A terminal box is screwed onto a pedestal on a motor's side, and the joint between them must keep out a water jet (IP65). Please design the seal.

All sizes are from the pedestal's centre. Its machined face is at least 42 mm long and about 48 wide, with a 34 x 41 mm hole that steps in round the screws. The box's floor above it has a wire opening of 16 x 32 mm with R5 corners, its long side along the 48. Four M4 screws stand at 28 x 34 mm, with their heads inside the box. Round each screw the box has a pad, 7.2 mm in diameter, that rests on the pedestal. The pads hold the two faces 1.6 mm apart and carry the earth, so they must touch bare metal.

The metal can reach 100 °C. Fitters lay the seal in place by hand, without glue. 5,000 a year.

The pads fix the gap, so the squeeze depends on thickness alone. A 2 mm sheet in a 1.6 mm gap is squeezed by 20%, however hard the screws are tightened. Nitrile at 50 Shore A gives way easily at that squeeze; 100 °C is about as hot as it should live. Both faces are flat, so it is die-cut from sheet.

The outline is 42 x 48 mm with R3 corners, as wide as the pedestal. The window matches the box's 16 x 32 opening.

Four 7.6 mm holes clear the pads by 0.2 mm all round, so no rubber gets under them to break the earth. They also locate the gasket during assembly. Outside each hole about 3 mm of rubber is clamped, the narrowest barrier against water.

CAD program (build123d, mm):

```python
"""Pedestal gasket."""

from build123d import *

PEDESTAL_L = 42
PEDESTAL_W = 49
PEDESTAL_SCREWS = (28, 34)
WIRE_WINDOW, WIRE_WINDOW_R = (16, 32), 5
PEDESTAL_GASKET, PEDESTAL_GASKET_R = (PEDESTAL_L, PEDESTAL_W - 1), 3
GASKET_T = 2
PAD_D, PAD_PLAY = 7.2, 0.2  # cast pads under the screws set the squeeze; left bare of paint, they carry the earth


def corners(size, at=(0, 0)):
    return [(at[0] + i * size[0] / 2, at[1] + j * size[1] / 2) for i, j in ((1, 1), (-1, 1), (-1, -1), (1, -1))]


with BuildPart() as gasket:
    with BuildSketch():
        RectangleRounded(*PEDESTAL_GASKET, PEDESTAL_GASKET_R)
        RectangleRounded(*WIRE_WINDOW, WIRE_WINDOW_R, mode=Mode.SUBTRACT)
        with Locations(*corners(PEDESTAL_SCREWS)):
            Circle(PAD_D / 2 + PAD_PLAY, mode=Mode.SUBTRACT)
    extrude(amount=GASKET_T)

result = gasket.part
```
